The deck carries the robot's torso, neck and head above its base. Datum: x from the centreline, y rearward from the wheel axle, in mm.

- Below: four 19 mm square posts, M6 end threads, at ±99.5, y −58 and 276.
- Above: four uprights, M5 end threads, at ±62, y 45 and 205; two rails with M5 nuts at ±101, y 40 and 232.
- Fitted from above: a collar with 4.5 holes at ±42, y 27.5 and 227.5; a plug post with 4.5 holes at −73, y −28 and 0, and an 11 mm bush at −73, −14.
- Side covers below, M4 threads: ±131, y 40 and 150; ±119, y 222.
- Signal cables rise within x ±30, y 42 to 54.

Half width available: 109 ahead of y −45 and behind 263; 150 between, narrowing from y 171 to 118.

Load: 130 N down and 29 N m of tipping. Indoors. 40 a year.

Everything meets this piece on two flat faces, so it is a laser-cut plate, drilled and tapped, in 6061-T6 with black anodising.

I size it as a beam between the posts, 334 mm apart. The weight gives 130 × 334 / 4 = 11 N m at most, and the tipping moment can add half of itself, 15 N m. The openings leave about 190 mm of width. At 4.76 mm thick that is some 710 mm³ of section modulus, so about 36 MPa, far below yield.

The collar and plug post are fitted from above, so their six holes are tapped M4 in the plate, nearly seven threads deep. The rest are clearance holes of 6.6, 5.5 and 4.5 mm, because those neighbours bring their own threads. The bush gets 11.4 mm.

The cables rise through a 70 × 20 slot with 7.5 mm corners, which take a grommet strip. Two more openings, 90 × 90 and 70 × 22, lie behind it. The outline steps in at both ends to stay inside the covers.

The part in CadQuery (millimetres):

```python
"""Deck."""

import cadquery as cq

WALL = 3  # all covers
CLEAR = {3: 3.4, 4: 4.5, 5: 5.5, 6: 6.6, 8: 9}  # clearance holes
DECK_T = 4.76
NOSE_X = 112
RAIL_X = 101
SIDES = (-1, 1)


def grid(dx, dy, x=0, y=0):
    return [(x + i * dx / 2, y + j * dy / 2) for j in SIDES for i in SIDES]


def both_sides(points):
    return [(side * x, y) for side in SIDES for x, y in points]


def symmetric(half):
    return half + [(-x, y) for x, y in half[::-1]]


POST = 19.05
POST_X = NOSE_X - WALL - POST / 2
POST_Y = (-58, 276)
POSTS = both_sides([(POST_X, y) for y in POST_Y])
POD_LUGS = [(131, 40), (131, 150)]
CORNER_LUGS = [(119, 222)]
DECK_OUTLINE = symmetric([(108, -69), (108, -45), (123, -45), (144, 14), (144, 171), (117, 263), (108, 263), (108, 286)])
DECK_SLOTS = [(70, 20, (0, 48)), (90, 90, (0, 125)), (70, 22, (0, 205))]
UPRIGHT_X, UPRIGHT_Y = 62, (45, 205)
UPRIGHTS = both_sides([(UPRIGHT_X, y) for y in UPRIGHT_Y])
RAIL_SCREWS = both_sides([(RAIL_X, 40), (RAIL_X, 232)])
WAIST_Y = 127.5
WAIST_SCREWS = grid(84, 200, 0, WAIST_Y)
PLUG_AT = (-73, -14)
PLUG_SCREWS = [(PLUG_AT[0], PLUG_AT[1] + s * 14) for s in SIDES]
PLUG_BUSH = 11


def slot_radius(w, l):
    return min(w, l, 16) / 2 - 0.5


def slot(w, l, middle, thickness):
    return (
        cq.Workplane("XY")
        .center(*middle)
        .rect(w, l)
        .extrude(thickness)
        .edges("|Z")
        .fillet(slot_radius(w, l))
    )


def through(points, diameter, thickness):
    return cq.Workplane("XY").pushPoints(points).circle(diameter / 2).extrude(thickness)


DECK_TAPS = {4: WAIST_SCREWS + PLUG_SCREWS}

deck = cq.Workplane("XY").polyline(DECK_OUTLINE).close().extrude(DECK_T).edges("|Z").fillet(0.8)
for w, l, middle in DECK_SLOTS:
    deck = deck.cut(slot(w, l, middle, DECK_T))

deck = (
    deck.cut(through(POSTS, CLEAR[6], DECK_T))
    .cut(through(RAIL_SCREWS + UPRIGHTS, CLEAR[5], DECK_T))
    .cut(through(both_sides(POD_LUGS + CORNER_LUGS), CLEAR[4], DECK_T))
    .cut(through([PLUG_AT], PLUG_BUSH + 0.4, DECK_T))
    .cut(through(DECK_TAPS[4], 4, DECK_T))
)

result = deck
```
